Lower body half of a milling-table feed drive; coolant splash; 5,000 yearly. Datum: drive-shaft axis, floor underside z0, y toward the table.
- Upper half: z30; x±74.5, y−55/27; M4 at x±62, y−47.5/19.5; 3 mm dowels (−28,−50), (12,22).
- Shaft bearing 30×9 from z2, resting on a magnet under the floor: M3 at radius 22.25, 40/160/280°, 6 mm lead hole at 220°; 660 N down.
- Motor axis (40.1,−14): bearing 19×6 on a spring washer from z1.5; stator Ø62 on z35, M4 at ±27 in y; brush holders Ø14 fore and aft, z15, each held by an M4 set screw from below, at ±30.5 in y.
- Below: Ø81 gear, motor pinion Ø7 to z−14.5; cover seats at z−18 and hooks into a Ø95.8 groove, z−15.5 to −13.5.
- Left: panel opening 53.2 wide about y−14, above z10.5; M3 screws y−45/17, z12.
- Back: M12 glands x−39/−14, z18.
- Earth and cable-clip screws M4: (−14,−42), (−2,−44), z11.

So many seats and posts in one piece at 5,000 a year point to die casting, in A380, painted outside. Floor and walls are about 3 mm, with 1° of draft on most walls.

The gear centres and the motor's alignment depend on both bearing seats and the stator's register, so these are cut in one set-up with the seam. The shaft's seat is bored right through the floor, which lets the magnet's spigot reach the bearing from below. The motor's seat is blind, with a hole of about 8.7 mm for the 7 mm pinion.

Two pedestals, 20.5 mm wide, each hold one brush holder and one side of the stator. Between them the motor stays open for leads. A lip 3 mm deep centres the stator.

Below the floor a thin collar rings the gear. Its inner radius is 46.6 mm, because the pinion's tips reach 42.5 + 3.5 = 46 mm from the shaft. The cover's groove is machined into its outside.

CAD program (FreeCAD, mm):

```python
"""Lower housing. The drive shaft's axis is z; z = 0 lies 33 mm below the floor's underside."""

import FreeCAD as App
import Part
from FreeCAD import Vector
from math import cos, radians, sin, sqrt, tan

BOTTOM = 33
SEAM = 63
FRONT, BACK = -55, 27  # depth
MID = (FRONT + BACK) / 2
HALF_WIDTH, WALL, EDGE_R = 74.5, 3, 2.5
FLOOR = BOTTOM + WALL
SIDE_DRAFT = 0.7
DRAFT = 1
CORNERS = [(x, MID + y) for x in (-62, 62) for y in (-33.5, 33.5)]  # housing screws
DOWELS, DOWEL, DOWEL_FITS = [(-28, MID - 36), (12, MID + 36)], (3, 10), (2.99, 3.02)  # tight in the lower half, sliding in the upper
COLLAR_R, CHAMBER_R, COLLAR_END, BEAD_Z, GROOVE_R = 48.8, 46.6, 15, 18.5, 47.9
GLAND_X, GLAND_Z = (-39, -14), 51
EARTH, CLIP_SCREW, LUG_Z, LUG_THREAD = (-14, -42), (-2, -44), 44, 7.6
MODULE = 0.7
HELIX = 20
MOTOR_TEETH = 7
GEAR_TEETH = 107
CENTRES = MODULE * (MOTOR_TEETH + GEAR_TEETH) / 2 / cos(radians(HELIX))
MOTOR = (sqrt(CENTRES**2 - MID**2), MID)
B607 = (7, 19, 6, 10.8)
B6200 = (10, 30, 9, 16.4)
SHAFT_BEARING_Z = 35
FIELD_R = 22.25
FIELD_SCREWS, LEAD_ANGLE = (40, 160, 280), 220
STACK_Z = 68
STATOR_R = 31
TIE_Y = 27
TIE_THREAD = 9.8
REGISTER = 3
WAVE_Z = 34.5
BRUSH_Z = 48
HOLDER_D = 14
HOLDER_FLANGE = (15.6, 14.3, 1.5)
HOLDER_SEAT, HOLDER_SCREW_Y = BACK - MID, 30.5
KNOB_Z = 80
PANEL_W = 72
PANEL_Y = (-40.5, 62)
PANEL_SCREWS = [(x, y) for y in (-35, 39) for x in (-31, 31)]
BOARD_W = 51
BOARD_Y = (-35.5, 56.5)
OPENING = (BOARD_W + 2.2, BOARD_Y[1] - BOARD_Y[0] + 2)  # the board comes out with the panel
UP = Vector(0, 0, 1)


def polar(radius, angle):
    return radius * cos(radians(angle)), radius * sin(radians(angle))


def placed(shape, places):
    """A copy of the shape at each place."""
    return [shape.translated(Vector(*place)) for place in places]


def turned(*points):
    """The (radius, z) section revolved about z."""
    section = [Vector(r, 0, z) for r, z in points]
    return Part.Face(Part.makePolygon(section + section[:1])).revolve(Vector(), UP, 360)


def tube(bore, outside, length):
    return turned((bore / 2, 0), (outside / 2, 0), (outside / 2, length), (bore / 2, length))


def drafted(d, start, end, angle=DRAFT):
    """A round boss or core, d across at z = start, that narrows toward z = end."""
    return turned((0, start), (d / 2, start), (d / 2 - abs(end - start) * tan(radians(angle)), end), (0, end))


def rounded(corners):
    """The edges, anticlockwise, of a polygon with (x, y, radius) corners."""
    points = [Vector(x, y, 0) for x, y, r in corners]
    arcs = []
    for i, (x, y, r) in enumerate(corners):
        corner = points[i]
        back = (points[i - 1] - corner).normalize()
        ahead = (points[(i + 1) % len(points)] - corner).normalize()
        half = back.getAngle(ahead) / 2
        middle = corner + (back + ahead).normalize() * (r / sin(half) - r)
        arcs.append((corner + back * (r / tan(half)), middle, corner + ahead * (r / tan(half))))
    edges = []
    for i, arc in enumerate(arcs):
        last = arcs[i - 1][2]
        if (arc[0] - last).Length > 1e-6:
            edges.append(Part.makeLine(last, arc[0]))
        edges.append(Part.Arc(*arc).toShape())
    return edges


def rounded_rectangle(x, low, width, depth, r):
    """A rectangle centred on x, with its low side at y = low."""
    left, right, high = x - width / 2, x + width / 2, low + depth
    return rounded([(left, low, r), (right, low, r), (right, high, r), (left, high, r)])


def solid_of(faces):
    """The solid within the faces, each of them turned outward."""
    solid = Part.makeSolid(Part.makeShell(faces))
    if solid.Volume < 0:
        solid.reverse()
    return Part.makeSolid(Part.makeShell(solid.Faces))


def tapered(outline, start, end, angle=DRAFT, end_r=0):
    """The anticlockwise outline drawn from z = start to z = end, its walls leaning in by the draft angle."""
    height = end - start
    inset = abs(height) * tan(radians(angle))
    walls, far_edges = [], []
    for edge in outline:
        first, last = edge.FirstParameter, edge.LastParameter
        params = (first, (first + last) / 2, last)
        near = [edge.valueAt(t) for t in params]
        far = [edge.valueAt(t) + UP.cross(edge.tangentAt(t)) * inset + UP * height for t in params]
        if isinstance(edge.Curve, Part.Circle):
            slope = Part.makeLine(near[0], far[0])
            walls.append(slope.revolve(edge.Curve.Center, edge.Curve.Axis, (last - first) / radians(1)))
            far_edges.append(Part.Arc(*far).toShape())
        else:
            walls.append(Part.Face(Part.makePolygon([near[0], near[2], far[2], far[0], near[0]])))
            far_edges.append(Part.makeLine(far[0], far[2]))
    ends = [Part.Face(Part.Wire(edges)) for edges in (outline, far_edges)]
    solid = solid_of(walls + ends)
    if end_r:
        rim = [e for e in solid.Edges if abs(e.CenterOfMass.z - height) < 1e-3]
        solid = solid_of(solid.makeFillet(end_r, rim).Faces)
    return solid.translated(UP * start)


def drilled(d, depth):
    """A blind hole from z = 0 down, with the drill's point."""
    return turned((0, 0), (d / 2, 0), (d / 2, -depth), (0, -depth - 0.3 * d))


def tapped(d, pitch, depth):
    """A blind thread from z = 0 down, with the core hole that runs on under it."""
    core, deep = (d - pitch) / 2, depth + 2 * pitch
    return turned((0, 0), (d / 2, 0), (d / 2, -depth), (core, -depth), (core, -deep), (0, -deep - 0.6 * core))


def panel_pad(low, high):
    """The flat seat of the control panel, between two heights on the panel."""
    return Part.makeBox(2.5, PANEL_W - 1, high - low, Vector(-HALF_WIDTH, MID - (PANEL_W - 1) / 2, KNOB_Z + low))


def panel_opening():
    opening = tapered(rounded_rectangle(0, -OPENING[0] / 2, OPENING[1], OPENING[0], 2), 0, 8, 3)
    return opening.rotated(Vector(), Vector(0, 1, 0), 90).translated(Vector(-HALF_WIDTH - 1, MID, KNOB_Z + sum(BOARD_Y) / 2))


def inner_plan(boss):
    """The room in a housing at the seam, with the bosses for four screws and two dowels."""
    half = HALF_WIDTH - WALL - 0.8
    bosses = [(x, y, boss / 2) for x, y in CORNERS] + [(x, y, 6.5 / 2) for x, y in DOWELS]
    corners = []
    for side in (-1, 1):
        way = -side  # along x
        wall = MID + side * (BACK - MID - WALL)
        corners.append((-way * half, wall, 1.5))
        for x, y, r in sorted([b for b in bosses if (b[1] - MID) * side > 0], key=lambda b: b[0] * way):
            tip = y - side * r
            corners += [(x - way * r, wall, 1.5), (x - way * r, tip, r), (x + way * r, tip, r), (x + way * r, wall, 1.5)]
        corners.append((way * half, wall, 1.5))
    return rounded(corners)


def seat_plan():
    """The stator's seat on a pedestal: part of a ring, with a boss for the tie screw."""
    outer, inner, boss, side, r = STATOR_R + 3.3, STATOR_R - 2.5, 4.7, 9.5, 1
    axis, hub = Vector(), Vector(0, TIE_Y + 0.3, 0)
    # centres of the corner fillets
    high = Vector(side - r, sqrt((outer - r)**2 - (side - r)**2), 0)
    low = Vector(side - r, sqrt((inner + r)**2 - (side - r)**2), 0)
    neck_y = ((inner - r)**2 + hub.y**2 - (boss + r)**2) / (2 * hub.y)
    neck = Vector(sqrt((inner - r)**2 - neck_y**2), neck_y, 0)

    right = [
        hub + (neck - hub) * (boss / (boss + r)),
        neck * (inner / (inner - r)),
        low * (inner / (inner + r)),
        low + Vector(r, 0, 0),
        high + Vector(r, 0, 0),
        high * (outer / (outer - r)),
    ]
    centres = [neck, axis, low, None, high]
    points = right + [Vector(-p.x, p.y, 0) for p in reversed(right)]
    mirrored = [None if c is None else Vector(-c.x, c.y, 0) for c in reversed(centres)]
    edges = []
    for i, centre in enumerate(centres + [axis] + mirrored + [hub]):
        a, b = points[i], points[(i + 1) % len(points)]
        if centre is None:
            edges.append(Part.makeLine(a, b))
        else:
            middle = centre + ((a + b) * 0.5 - centre).normalize() * (a - centre).Length
            edges.append(Part.Arc(a, middle, b).toShape())
    return edges


def lower_outside():
    front = HALF_WIDTH - (BACK - FRONT) * tan(radians(SIDE_DRAFT))
    r = EDGE_R + 1
    plan = rounded([(-front, FRONT, r), (front, FRONT, r), (HALF_WIDTH, BACK, r), (-HALF_WIDTH, BACK, r)])
    body = tapered(plan, SEAM, BOTTOM, end_r=EDGE_R)
    collar = turned((0, BOTTOM), (CHAMBER_R, BOTTOM), (CHAMBER_R + 0.4, COLLAR_END), (COLLAR_R - 0.6, COLLAR_END), (COLLAR_R - 0.1, COLLAR_END + 1.5),
                    (COLLAR_R + 0.2, FLOOR), (0, FLOOR + 2))
    seats = [panel_pad(PANEL_Y[0] + 0.5, SEAM - KNOB_Z)]
    for x in GLAND_X:
        seats.append(Part.makeCylinder(9.5, 2, Vector(x, BACK - 2, GLAND_Z), Vector(0, 1, 0)))
    for way in (-1, 1):
        seats.append(Part.makeCylinder(HOLDER_FLANGE[0] / 2, 2, Vector(MOTOR[0], MID + way * (HOLDER_SEAT - 2), BRUSH_Z), Vector(0, way, 0)))
    body = body.fuse(collar)
    for seat in seats:
        body = body.fuse(seat)
    return body.removeSplitter()


def lower_casting():
    # carries a brush holder and one side of the stator; the motor's axis is its z
    pedestal = tapered(rounded_rectangle(0, 22, 20.5, HOLDER_SEAT - 23, 1.5), BOTTOM + 1, BRUSH_Z + 9.5)
    pedestal = pedestal.fuse(tapered(seat_plan(), BRUSH_Z + 9, STACK_Z + REGISTER))
    pedestal = pedestal.cut(Part.makeCylinder(STATOR_R, 5, Vector(0, 0, STACK_Z))).removeSplitter()

    housing = lower_outside().cut(tapered(inner_plan(10.6), SEAM + 1, FLOOR, end_r=0.8))

    bosses = [drafted(B6200[1] + 7.5, BOTTOM + 1, SHAFT_BEARING_Z + B6200[2], 2)]
    bosses += placed(drafted(B607[1] + 7.5, BOTTOM + 1, WAVE_Z + B607[2], 2), [MOTOR])
    bosses += placed(pedestal, [MOTOR])
    bosses += placed(pedestal.rotated(Vector(), UP, 180), [MOTOR])
    bosses += placed(drafted(9, BOTTOM + 1, LUG_Z, 2), [EARTH, CLIP_SCREW])
    for x in GLAND_X:
        bosses.append(tapered(rounded_rectangle(x, BACK - 7, 19, 6, 1.5), BOTTOM + 1, GLAND_Z + 8.5))
    for boss in bosses:
        housing = housing.fuse(boss)
    housing = housing.removeSplitter()

    cores = placed(Part.makeCylinder(B607[1] / 2, 8, Vector(0, 0, WAVE_Z)), [MOTOR])
    cores += placed(drafted(9, FLOOR, BOTTOM, 3), [MOTOR])
    cores.append(Part.makeCylinder(B6200[1] / 2, SHAFT_BEARING_Z + 11 - BOTTOM, Vector(0, 0, BOTTOM - 1)))
    cores += placed(drafted(8.2, BOTTOM - 1, BOTTOM + 5, 3), CORNERS)
    for way in (-1, 1):
        cores.append(Part.makeCylinder(HOLDER_D / 2, HOLDER_SEAT + 1 - 20, Vector(MOTOR[0], MID + way * 20, BRUSH_Z), Vector(0, way, 0)))
    cores.append(panel_opening())
    for core in cores:
        housing = housing.cut(core)
    return housing.removeSplitter()


holes = placed(tube(2 * GROOVE_R, 2 * COLLAR_R + 2, 2), [(0, 0, BEAD_Z - 1)])
holes += placed(drilled(DOWEL_FITS[0], DOWEL[1] / 2 + 1.5), [(x, y, SEAM) for x, y in DOWELS])
for places, d in ((CORNERS, 4.5), ([polar(FIELD_R, a) for a in FIELD_SCREWS], 3.4), ([polar(FIELD_R, LEAD_ANGLE)], 6)):
    holes += placed(Part.makeCylinder(d / 2, SEAM), places)
holes += placed(tapped(4, 0.7, TIE_THREAD), [(MOTOR[0], MID + y, STACK_Z) for y in (-TIE_Y, TIE_Y)])
holes += placed(tapped(4, 0.7, LUG_THREAD), [(*EARTH, LUG_Z), (*CLIP_SCREW, LUG_Z)])
holes += placed(Part.makeCylinder(2, BRUSH_Z - BOTTOM), [(MOTOR[0], MID + y, BOTTOM) for y in (-HOLDER_SCREW_Y, HOLDER_SCREW_Y)])
for x in GLAND_X:
    holes.append(Part.makeCylinder(6, 8, Vector(x, BACK - 8, GLAND_Z), Vector(0, 1, 0)))
for x, y in PANEL_SCREWS[:2]:
    holes.append(Part.makeCylinder(1.5, 5.5, Vector(-HALF_WIDTH, MID - x, KNOB_Z + y), Vector(1, 0, 0)))

housing = lower_casting()
for hole in holes:
    housing = housing.cut(hole)

result = housing.removeSplitter()
Part.show(result)
```
